Backbone of a hand-pumped air toy car whose tank is the pump lever. Positions are (forward, up) in mm from the floor under the rear axle; "out" is from the car's middle.
- Tank holder: hinge (-15.5, 88.5); 11.2 bores, 8.1 to 13.8 out; a 7.3 screw boss passes through. Swing -12° to 80°. Its underside starts 10 below the hinge, dropping 0.1 per mm. Its upper stop face is radial, 30° below its axis, 15.4 to 19.5 from the hinge, 23.4 wide between its side walls, which reach down past the post when it is lowered. Inside, its rear wall is 2.8 ahead of the hinge, and the pump's 4 mm hose passes about 21 from the hinge.
- Load: 40 N, 140 from the hinge, against the upper stop.
- Crank journals: 5.8, at (39.4, 45.6), shoulders 7.7 out.
- Side frames: 16 × 19 tubes meeting 18 out; ST2.2 screws at (-6.3, 22.5), through 4.95 sockets 1.6 deep; 3 mm hexagon axle at (0, 22.5).
- Inner frames: clamp 3 out, 4.7 spigots at (56, 34), (66.5, 25.5).
- 4 mm hoses: (12, 56.5), 16.5 out, rising 25°.
- Hose clamp: ST2.2 screw at (-11.1, 55.6), on a back sloping at 115°.
- 50,000 a year.

The neighbours sit alike on both sides, so I draw one half and mirror it. The mould parts down the middle. ABS is tough and takes tapping screws.

The post is 15 mm thick, cored from both sides to a 2 mm web, or 4.4 mm in the window nearest the hinge. The hinge journals are hollow, so the holder's screw boss can pass. The crank bore is 6.0 mm at its mouths and narrows inward with the draft.

The upper stop decides the top. 40 N at 140 mm, met 17 mm from the hinge, gives 330 N. I take it on a tooth 22.8 mm wide, and ribs lead the load through the hinge eye into the post. I expect the post's notch to begin yielding at about this load, so it needs a test.

A flanged tongue reaches between the inner frames. Open hooks with 4.6 mm slots take the hoses. Only the hose clamp's screw hole needs a slide.

CAD program (CadQuery, mm):

```python
"""Middle frame."""

from math import atan2, cos, degrees, radians, sin, tan
import cadquery as cq


def polar(centre, radius, angle):
    return (centre[0] + radius * cos(radians(angle)), centre[1] + radius * sin(radians(angle)))


def bearing(start, end):
    return degrees(atan2(end[1] - start[1], end[0] - start[0]))


def swung(origin, angle, point):
    """A point of a link whose origin and angle are given."""
    return polar(polar(origin, point[0], angle), point[1], angle + 90)


DRAFT = 0.6
WALL = 1.8
PILOT_D = 1.7
SEAT_D = 7.2
SPIGOT_D = 4.7
SPIGOT_H = 1.5
WHEEL_R = 22.5
AXLE = (0, WHEEL_R)
MODULE = 0.7
MESH_GAP = 0.1
PINION_Z, SPOKED_Z, SMALL_Z, STRIPED_Z = 20, 60, 24, 60
LAY = polar(AXLE, MODULE * (PINION_Z + SPOKED_Z) / 2 + MESH_GAP, 69)
CRANK = polar(LAY, MODULE * (SMALL_Z + STRIPED_Z) / 2 + MESH_GAP, -6)
MAIN_BEARING_D = 6
HINGE = (-15.5, 88.5)
TANK_DOWN = -12
TANK_UP = 80
EYE_R = 10
EYE_X = 5
JOURNAL_D = 11
JOURNAL_X = 13.5
BOX_X = 13.5
FLOOR_SLOPE = 0.1
CAM_R, CAM_RIM, THROAT_R, STOP_REACH, STOP_ANGLE, STOP_BACK, STOP_X = 15, 3, 1.8, 19, -30, -3.7, 11.4  # the top stop: a tooth as wide as the holder's room, on a sector of the post; the pump's hose passes over it
POST_X = 7.5
TUBE_SEAM = 18
SPINE_X = 8
REAR_SCREW = (-6.3, WHEEL_R)
TONGUE_SCREWS = [(56, 34), (66.5, 25.5)]
TONGUE_X = 3
POST_FOOT = (-8.5, 50)
POST_ANGLE = 115
TEE_AT = -3
RETAINER_BOSS = 9.2
RETAINER_PILOT = 8.2
HOSE_HOOK = (12, 56.5)
HOSE_HOOK_X = 16.5
HOOK_ANGLE = 25
TUBE_TOP = 32
REAR_TUBE = [(-11.5, WHEEL_R, 2), (-6, TUBE_TOP, 2.5), (-0.8, TUBE_TOP, 2.5), (4.6, 23, 2.5), (4.6, 13, 2.5), (-6, 13, 2.5)]
BLEND_R = 3.5


def outline(points, z=0, inset=0):
    """The wire through corners (x, y) or (x, y, radius) at height z, set in by inset."""
    corners = [cq.Vector(p[0], p[1], z) for p in points]
    hand = 1 if sum(a.cross(b).z for a, b in zip(corners, corners[1:] + corners[:1])) > 0 else -1
    bends = []
    for k, point in enumerate(points):
        come, go = (corners[k] - corners[k - 1]).normalized(), (corners[(k + 1) % len(points)] - corners[k]).normalized()
        turn = atan2(come.cross(go).z, come.dot(go))
        corner = corners[k] + cq.Vector(0, 0, hand).cross(come + go) * (inset / (1 + come.dot(go)))
        radius = max(point[2] - inset * (1 if turn * hand > 0 else -1), 0.2) if len(point) > 2 else 0
        run = radius * tan(abs(turn) / 2)
        crown = corner + (go - come).normalized() * (radius / cos(turn / 2) - radius) if radius else corner
        bends.append((corner - come * run, crown, corner + go * run, radius))
    edges = []
    for (start, crown, end, radius), following in zip(bends, bends[1:] + bends[:1]):
        if radius:
            edges.append(cq.Edge.makeThreePointArc(start, crown, end))
        edges.append(cq.Edge.makeLine(end, following[0]))
    return cq.Wire.assembleEdges(edges)


def strip(start, end, width):
    across = bearing(start, end) + 90
    return [polar(point, side * width / 2, across) for point, side in ((start, -1), (end, -1), (end, 1), (start, 1))]


def taper(length, draft=DRAFT):
    return abs(length) * tan(radians(draft))


def pad(points, z0, z1, inset=0):
    """A prism that narrows from z0 to z1."""
    wires = [outline(points, z, inset + taper(z - z0)) for z in (z0, z1)]
    return cq.Workplane(obj=cq.Solid.makeLoft(wires, True))


def turned(profile, at):
    """A body of revolution from its half section (radius, length)."""
    return cq.Workplane("XZ", origin=(at[0], at[1], 0)).polyline(profile).close().revolve(360, (0, 0, 0), (0, 1, 0))


def boss(at, d, z0, z1, draft=DRAFT, lead=0):
    """A round boss, d across at z0, that narrows to z1; lead chamfers its end."""
    tip, back = d / 2 - taper(z1 - z0, draft), lead if z1 > z0 else -lead
    end = [(tip, z1 - back), (tip - lead, z1)] if lead else [(tip, z1)]
    return turned([(0, z0), (d / 2, z0), *end, (0, z1)], at)


def hole(at, d, z0, z1, draft=0, lead=0):
    """A cored hole, d across at its mouth z0; lead chamfers the mouth."""
    mouth = [(d / 2 + lead, z0), (d / 2, z0 + (lead if z1 > z0 else -lead))] if lead else [(d / 2, z0)]
    return turned([(0, z0), *mouth, (d / 2 - taper(z1 - z0, draft), z1), (0, z1)], at)


def arc(centre, radius, start, end, steps=3):
    """Corners whose radii blend into an arc between these two angles."""
    half = (end - start) / steps / 2
    return [polar(centre, radius, start), *((*polar(centre, radius / cos(radians(half)), start + (2 * k + 1) * half), radius * 0.9) for k in range(steps)), polar(centre, radius, end)]


def on_post(along, out=0):
    """A point up the sloping back of the rear post, and out from it."""
    return swung(POST_FOOT, POST_ANGLE, (along, out))


def holder_floor(along, lift=0):
    return (along, -EYE_R - FLOOR_SLOPE * along + lift)


slope = lambda along, lift=0: swung(HINGE, TANK_DOWN, holder_floor(along, lift))  # the holder's floor stops on this slope
post = [on_post(33.5), on_post(-17.5), (-2.5, 30), (0, 14.5), (4, 14), (35, 30, 8), (49.5, 25.5), (49.5, 44), (43, 51, 4), (30, 51, 8), (15, 56, 4), (*slope(27), 1.5), slope(3)]
windows = [[(-12.6, 66.2), (7.7, 65.5), (7, 68.6), (-11, 72.8, 2), (-15.3, 72, 1.5)],
           [(-12.4, 64.4), (-6.2, 50.6), (13.4, 55), (8.7, 63.8)],
           [(-3, 49.4), (-1, 44.5), (-2.6, 41.8), (6, 24.2), (6.4, 17.4), (26, 27.5), (26, 50.4), (14.5, 53.4)],
           [(27.8, 28.4), (35, 31.8, 6), (47.7, 28), (47.7, 43.2), (43, 48.2), (27.8, 49.2)]]
face, foot, inside = TANK_UP + STOP_ANGLE, -44, CAM_R - CAM_RIM  # the raised tank stops on the tooth, whose load runs down the sector's rim into the post
raised = lambda along: swung(HINGE, TANK_UP, (along, STOP_BACK))
tooth = [*arc(HINGE, CAM_R, face - 50, face - 4), (*polar(HINGE, CAM_R, face), 0.6), polar(HINGE, STOP_REACH, face), (*raised(STOP_REACH - 0.2), 1.5), (*raised(EYE_R + 0.2), 0.6), *arc(HINGE, inside, face - 8, face - 50)]
rim = [slope(6.5, -2), slope(14.6, -2), slope(14.6, -0.05), (*slope(10.5, -0.05), THROAT_R), *arc(HINGE, CAM_R - 0.05, foot, face - 45), *arc(HINGE, inside + 0.05, face - 45, foot - 30)]
sector = [HINGE, *arc(HINGE, CAM_R - 1, foot - 36, face + 9, 4)]  # it ends short of the lowered holder's rear wall, as does its last rib
peg = slope(14.5, -2.8)
neck = [on_post(32.5, -0.3), slope(6, -1.2), polar(HINGE, EYE_R - 0.8, -75), polar(HINGE, EYE_R - 0.8, -135)]
tongue = [(47.8, 28.7), (68, 17.95, 4), (74, 23, 3), (72, 31, 3), (65, 37.1, 4), (47.8, 41.95)]

half = pad(post, 0, POST_X)
for window, web in zip(windows, (2.2, 1, 1, 1)):
    half = half.cut(pad(window, POST_X, web))
half = (
    half.union(boss(HINGE, 2 * EYE_R, 0, EYE_X, draft=1.2))
    .union(pad(sector, 0, 1.9))
    .union(pad(tooth, 0, STOP_X))
    .union(pad(rim, 0, POST_X - 0.2))
    .union(pad(neck, 0, EYE_X + 0.1))
    .cut(hole(HINGE, 2 * (EYE_R - 1.6), POST_X, 2, DRAFT))
)
for reach, angle in ((EYE_R + 2.6, -104), (EYE_R + 3.4, -87), (EYE_R + 4.8, -68)):  # they core out the neck
    half = half.cut(hole(polar(HINGE, reach, angle), 2.4, POST_X, 1.5, DRAFT))
for angle, end in ((-125, EYE_R - 1), (-40, CAM_R - 1), (face - 45, CAM_R - 1), (face + 3, CAM_R - 1)):  # ribs lead the stop's moment through the eye
    half = half.union(pad(strip(polar(HINGE, 4.5, angle), polar(HINGE, end, angle), 2.4), 1, EYE_X - 0.2))
half = (
    half.union(boss(HINGE, JOURNAL_D + taper(JOURNAL_X), 0.5, JOURNAL_X, lead=0.4))
    .cut(hole(HINGE, 8.1, JOURNAL_X, 0, DRAFT))
    .union(boss(peg, 4.7, 0.5, BOX_X - WALL - 0.3, draft=0.9))
    .cut(hole(peg, 2, BOX_X, 6, 1))
    .union(boss(CRANK, 10, 0, POST_X))
    .cut(hole(CRANK, MAIN_BEARING_D, POST_X, 0, DRAFT, lead=0.3))
)

# rear tube, with a blend in the inside corner between its top and the post
reach, middle = BLEND_R + 0.1, BLEND_R * (1 - cos(radians(45)))
corner_blend = (
    cq.Workplane("YZ", origin=(-0.9, TUBE_TOP - 0.3, POST_X - 0.1))
    .moveTo(-3, -0.5)
    .lineTo(reach, -0.5)
    .lineTo(reach, 0)
    .lineTo(BLEND_R, 0)
    .threePointArc((middle, middle), (0, BLEND_R))
    .lineTo(0, reach)
    .lineTo(-3, reach)
    .close()
    .extrude(1.8)
)
half = (
    half.union(pad(REAR_TUBE, 0, TUBE_SEAM))
    .union(corner_blend)
    .cut(pad(REAR_TUBE, TUBE_SEAM, 1, inset=1.5))
    .union(pad([(-10.3, WHEEL_R), (-8.4, 19.6), (-3.6, 19.6, 2), (-3.6, 25.4, 2), (-8.4, 25.4)], 0.5, TUBE_SEAM))
    # spigot and pilot hole on the boss that takes the screw
    .union(boss(REAR_SCREW, SPIGOT_D, TUBE_SEAM, TUBE_SEAM + SPIGOT_H, draft=1.5, lead=0.3))
    .cut(hole(REAR_SCREW, PILOT_D + 0.12, TUBE_SEAM + SPIGOT_H, TUBE_SEAM - 7, 0.8))
    .cut(hole(REAR_SCREW, PILOT_D - 0.14, TUBE_SEAM - 7, 2, 0.8))
    .cut(hole(AXLE, 4.6, 0, 1))
)

# flanged tongue between the inner frames
half = half.union(pad(tongue, 0, SPINE_X - WALL - 0.3)).cut(pad(tongue, SPINE_X - WALL, 1.4, inset=1.6))
for screw in TONGUE_SCREWS:
    half = half.union(boss(screw, SEAT_D + 2.2, 0, TONGUE_X, draft=1))
    half = half.cut(hole(screw, SPIGOT_D + 0.3, TONGUE_X, 0, 1))

hook = lambda x, y: swung(HOSE_HOOK, HOOK_ANGLE, (x, y))
half = (
    half.union(pad([hook(-1.2, -4.3), hook(1.2, -4.3), hook(1.2, 4.3), hook(-1.2, 4.3)], 0, HOSE_HOOK_X + 4))
    .cut(pad([hook(-2, -2.3), hook(2, -2.3), hook(2, 2.3), hook(-2, 2.3)], HOSE_HOOK_X + 4, HOSE_HOOK_X - 2.4))
)

screw, way = (*on_post(TEE_AT + RETAINER_BOSS), 0), (*polar((0, 0), 1, POST_ANGLE + 90), 0)
retainer_boss = (
    cq.Workplane("XY")
    .polyline(strip(on_post(TEE_AT + RETAINER_BOSS, -1), on_post(TEE_AT + RETAINER_BOSS, -9.2), 4.4))
    .close()
    .extrude(2.2, both=True)
)
retainer_pilot = (
    cq.Workplane(cq.Plane(screw, (0, 0, 1), way))
    .workplane(offset=-RETAINER_PILOT)
    .circle(PILOT_D / 2)
    .extrude(RETAINER_PILOT + 1)
)
frame = half.union(half.mirror("XY")).union(retainer_boss).cut(retainer_pilot)

result = frame
```
